Under a patient couch that moves sideways and up, a cover is needed to close the mechanism from below; it rides on the cross slide. Take heights from the slide plate's top. Four posts with M6 threads end at 90 mm: one pair, then a second 380 mm behind it, each 135 mm to both sides. The couch's edge comes down to 97 mm, and the cover slides 150 mm each way over a fixed skirt whose top is at 2 mm. The lift column, its motor and cables pass through, from 110 to 675 mm behind the first posts and 110 mm to each side. It should reach from 205 mm ahead of the first posts to 775 behind, and be about 610 wide; its side walls run on to about 250 mm ahead, like those of the skirt. Four sheet shrouds that hide the lift are spot-welded to it: one along each side of its top, one on its front and one on its rear. A safety strip 25 mm high sticks along each side, with a lead to the inside. Somebody may lean on the rear edge with 200 N. We build 12 a year.

Only 95 mm of height lies between the skirt and the couch, and both move past the cover. I fold it as an upside-down tray from 2 mm DC01: its top is at 92 mm and its lower edge at 7 mm, which leaves 5 mm at each.

The four folded walls hide the mechanism and make the thin sheet stiff. A 200 N push on the rear edge, 395 mm behind the posts, gives 79 N·m. The two side walls, 85 mm high, would take that at about 16 MPa, but they stand 170 mm outside the posts, with only flat sheet between. Each rear post bears 200 × 775 / 380 / 2 = 204 N, which puts 35 N·m on that sheet: about 260 MPa if 200 mm of its length shares it, where DC01 may yield from 140, and a sag of 12 mm where 5 are free. So the sheet alone doesn't hold the push. I weld a 40 × 25 × 4 mm angle of S235 on top along each side's posts, from the first post to the rear edge, in short runs that keep the sheet flat. The hardest push comes at a rear corner, 158 mm outside the nearer angle, which then bears 200 × 452 / 294 = 307 N. That puts 121 N·m on it at the rear post, about 92 MPa where S235 yields at 235, and the corner sags about 3.4 mm of the 5.

The angles' upright legs are 40 mm high, which leaves 40 to the lowered lift frame. At the rear they are cut down to 25, where cables cross 10 mm above them. Holes of 12 mm in the flat legs let the post screws' heads bear on the sheet, and one of 22 mm in each upright leg lets the lift's upper limit sensor, which sits low, be drawn out.

The side walls also give the safety strips a flat face, and a 6 mm hole in each lets the lead in. At the front the side walls run on as tapered noses. A bare 60° point of 2 mm sheet, 45 mm ahead of the front wall and 0.4 m above the floor, could cut a leg, so both noses are rounded to a 10 mm radius and their edges deburred. They still reach about 245 mm ahead of the first posts.

The window is 585 × 240 mm with 15 mm corners, 10 mm clear of the column and the cables.

Laser and press brake need no tooling at this volume. The corners are left open, and the tray is powder-coated once the angles have been welded and its neighbours spot-welded on.

The part in OpenSCAD (millimetres):

```openscad
// The upper skirt: it closes the couch from below and moves with the cross slide.
// Drawn with z = 0 on the posts' ends, 90 above the slide plate's top, and x = 0 lying 950 ahead of the first posts; the constants give heights from the floor.

$fn = 96;
eps = 0.01;

SKIN = 2;
SEAT = 2;
GUIDE_TOP = 40;
BASE_Z = 235;
BASE_T = 30;
BASE_TOP = BASE_Z + BASE_T;
SLIDE_Z = BASE_TOP - SEAT + GUIDE_TOP;
SLIDE_T = 25;
SLIDE_TOP = SLIDE_Z + SLIDE_T;
TRAY_POSTS = [[950, 135], [1330, 135]];  // on each side
TRAY_POST_L = 90;
RAM_FROM = 1060;
LIFT_X = 1350;
LIFT_GEAR_MODULE = 3;
LIFT_GEAR_TEETH = 50;
LIFT_MOTOR_X = LIFT_X + LIFT_GEAR_MODULE * LIFT_GEAR_TEETH;
COUCH_FRONT = 745;
EDGE_H = 25;
TRAY_HALF = 305;
TRAY_BOTTOM = 335;
TRAY_TO = 1725;
TRAY_NOSE = 698;
CLEAR_6 = 6.6;

BEND_R = 3;
TRAY_Z = SLIDE_TOP + TRAY_POST_L;
TRAY_EDGE = [750, 1710];
TRAY_NOSE_R = 10;
// a rolled angle 40 x 25 x 4 along each side's posts
RIB_T = 4;
RIB_IN = 124;
RIB_OUT = 149;
RIB_FROM = 935;
RIB_TO = TRAY_TO - 7;
RIB_TOP = [[RIB_TO, 25], [1550, 25], [1400, 40], [RIB_FROM, 40]];  // its upright leg is cut down at the rear, under the cables
RIB_HEAD_D = 12;  // room for the heads of the post screws, which bear on the sheet
RIB_SENSOR = [1228, 437, 22];  // place, height and diameter of the way out for the lift's upper limit sensor, which sits low

half = TRAY_HALF - SKIN - BEND_R;
front = COUCH_FRONT + BEND_R;
back = TRAY_TO - SKIN - BEND_R;
drop = TRAY_Z - BEND_R - TRAY_BOTTOM;
relief = 4;  // the bends stop short of the sheet's corners


// The children and their mirror images in the first axis.
module both() {
    children();
    mirror([0, 1, 0]) children();
}

// A rectangle between its edges.
module span(x0, x1, y0, y1, radius = 0) {
    translate([x0 + radius, y0 + radius])
        offset(r = radius)
            square([x1 - x0 - 2 * radius, y1 - y0 - 2 * radius]);
}

module windows(spots, d) {
    for (p = spots) translate(p) circle(d = d);
}

// Section of a bend and the flat below it; x points out of the tray, from the edge of the sheet.
module fold() {
    span(-1, 0, 0, SKIN);
    translate([0, -BEND_R]) intersection() {
        difference() {
            circle(BEND_R + SKIN);
            circle(BEND_R);
        }
        square(BEND_R + SKIN);
    }
    span(BEND_R, BEND_R + SKIN, -BEND_R - drop, -BEND_R);
}

// The point of a side's nose, ahead of the bend.
module nose() {
    top = -BEND_R - 5;
    bottom = -BEND_R - drop;
    root = front + relief;
    angle = atan2(top - bottom, root - 10 - TRAY_NOSE);
    hull() {
        translate([TRAY_NOSE + TRAY_NOSE_R / tan(angle / 2), top - TRAY_NOSE_R])
            circle(TRAY_NOSE_R);
        polygon([[root + 1, top], [root + 1, bottom], [root - 10, bottom]]);
    }
}

module sheet() {
    linear_extrude(SKIN) difference() {
        span(front, back, -half, half);
        span(RAM_FROM - 10, LIFT_MOTOR_X + 135, -120, 120, 15);
        both() windows(TRAY_POSTS, CLEAR_6);
    }
}

module side_wall() {
    difference() {
        union() {
            translate([front + relief, half, 0])
                rotate([90, 0, 90])
                    linear_extrude(back - front - 2 * relief) fold();
            translate([0, TRAY_HALF, 0])
                rotate([90, 0, 0])
                    linear_extrude(SKIN) nose();
        }
        translate([TRAY_EDGE[1] - 15, TRAY_HALF + eps, TRAY_BOTTOM + EDGE_H / 2 - TRAY_Z])
            rotate([90, 0, 0])
                cylinder(d = 6, h = SKIN + 2 * eps);
    }
}

module end_wall() {
    rotate([90, 0, 0])
        linear_extrude(2 * (half - relief), center = true) fold();
}

module rib() {
    translate([0, 0, SKIN]) {
        linear_extrude(RIB_T) difference() {
            span(RIB_FROM, RIB_TO, RIB_IN, RIB_OUT);
            windows(TRAY_POSTS, RIB_HEAD_D);
        }
        translate([0, RIB_OUT, 0])
            rotate([90, 0, 0])
                linear_extrude(RIB_T) difference() {
                    polygon(concat([[RIB_FROM, 0], [RIB_TO, 0]], RIB_TOP));
                    translate([RIB_SENSOR[0], RIB_SENSOR[1] - TRAY_Z - SKIN])
                        circle(d = RIB_SENSOR[2]);
                }
    }
}

module tray() {
    sheet();
    both() side_wall();
    translate([back, 0, 0]) end_wall();
    translate([front, 0, 0]) mirror([1, 0, 0]) end_wall();
    both() rib();  // the angles, welded on; they carry a push on the rear edge to the posts
}

tray();
```
